What it does: the moving rod of an ankle actuator in a walking exoskeleton. A ball nut drives it over a 114 mm stroke, with 3,000 N at peak in push and pull.

- Datum: the ball nut's end face.
- The nut is 24 across and has an M20 x 1 nose, 7 long.
- The 12 mm screw reaches up to 121 mm into this part.
- At 144 mm a rod end's lock nut bears on it; the rod end's M10 thread enters 14 mm.
- It slides in a bronze bush with an 18 mm bore. A key in that bore, 4 wide and 1.5 high, stops it from turning against 1.6 Nm of motor torque.
- At full stroke it must stop on a buffer ring, 18 x 24 mm and 3 thick, that lies on the bush.
- The tube round it has a 24.5 mm bore.
- Greased, indoors. 400 a year.

A sliding surface, two threads and 3 kN in a slim rod call for steel: 42CrMo4, turned from bar and blackened. The keyway and the spanner flats are milled.

The rod is 17.95 mm across for the 18 mm bush. Its bore is 13 mm, round the 12 mm screw, and 124 mm deep, so the screw's tip keeps 3 mm of air. With the keyway taken off, about 114 mm² remains, and 3,000 N gives 26 MPa.

The keyway runs out through the free end, so the tube can be slid into its bush. Under its floor the wall is only 0.9 mm, which is enough because the key bears just 1.6 Nm / 8.2 mm = 195 N.

At the nut the tube has a collar 24 mm across and 12 mm long. It gives the M20 x 1 thread its wall and meets the buffer at the end of the stroke. The highest stress is here, in the 2 mm floor between the thread's bore and the collar's underside, where the force steps out 3 mm from the rod's wall to the collar's. If that floor takes all the bending, 3,000 N x 3 mm over 58 mm of circumference is 155 Nmm per mm, and 6 x 155 / 2² = 233 MPa. That is a third of the 750 MPa at which quenched and tempered 42CrMo4 bar yields, so the bar must be bought in that state. Flats 16 mm apart at the other end let it be tightened on the nut.

The part in CadQuery (millimetres):

```python
"""Roll push tube. z = 0 lies against the ball nut's end face, and the rod runs down from it to z = -144."""

import cadquery as cq

CORE = {3: 2.5, 4: 3.3, 5: 4.2, 6: 5, 8: 6.8, 10: 8.5}
LEAD_IN = 0.5
NUT_D = 24
NOSE_L = 7
COLLAR_L = 12
BUFFER_T = 3
GUIDE_KEY = (4, 1.5)
ROD_D = 18
RODS, STROKES = {"Pitch": 118, "Roll": 144}, {"Pitch": 58, "Roll": 114}  # lengths and strokes of the ankle's two push tubes; this one is "Roll"


def slot(w, a, b, x0, x1):
    """A slot along z between the centres a and b."""
    return (
        cq.Workplane("YZ", origin=(x0, 0, (a + b) / 2))
        .slot2D(abs(b - a) + w, w, 90)
        .extrude(x1 - x0)
    )


def turned(profile):
    """Revolves corners (radius, z) about the z axis."""
    return cq.Workplane("XZ").polyline(profile).close().revolve(360, (0, 0), (0, 1))


kind = "Roll"

r, length, deep, (wide, high) = (ROD_D - 0.05) / 2, RODS[kind], STROKES[kind] + NOSE_L + 3, GUIDE_KEY

tube = turned([
    (10, 0), (NUT_D / 2, 0), (NUT_D / 2, -COLLAR_L), (r, -COLLAR_L),
    (r, LEAD_IN - length), (r - LEAD_IN, -length), (5, -length), (5, 17 - length),
    (CORE[10] / 2, 17 - length), (CORE[10] / 2, -deep - 0.82), (6.5, -deep),
    (6.5, -10), (9.5, -10), (9.5, -8.5), (10, -8.5),
])

keyway = slot(wide + 0.05, -(COLLAR_L + BUFFER_T - 0.5), -(length + 1), ROD_D / 2 - high - 0.1, r + 1)

# spanner flats
flats = (
    cq.Workplane("XY", origin=(0, 0, -length))
    .pushPoints([(0, s * (8 + r + 1) / 2) for s in (1, -1)])
    .rect(2 * r, r + 1 - 8)
    .extrude(6)
)

result = tube.cut(keyway).cut(flats)
```
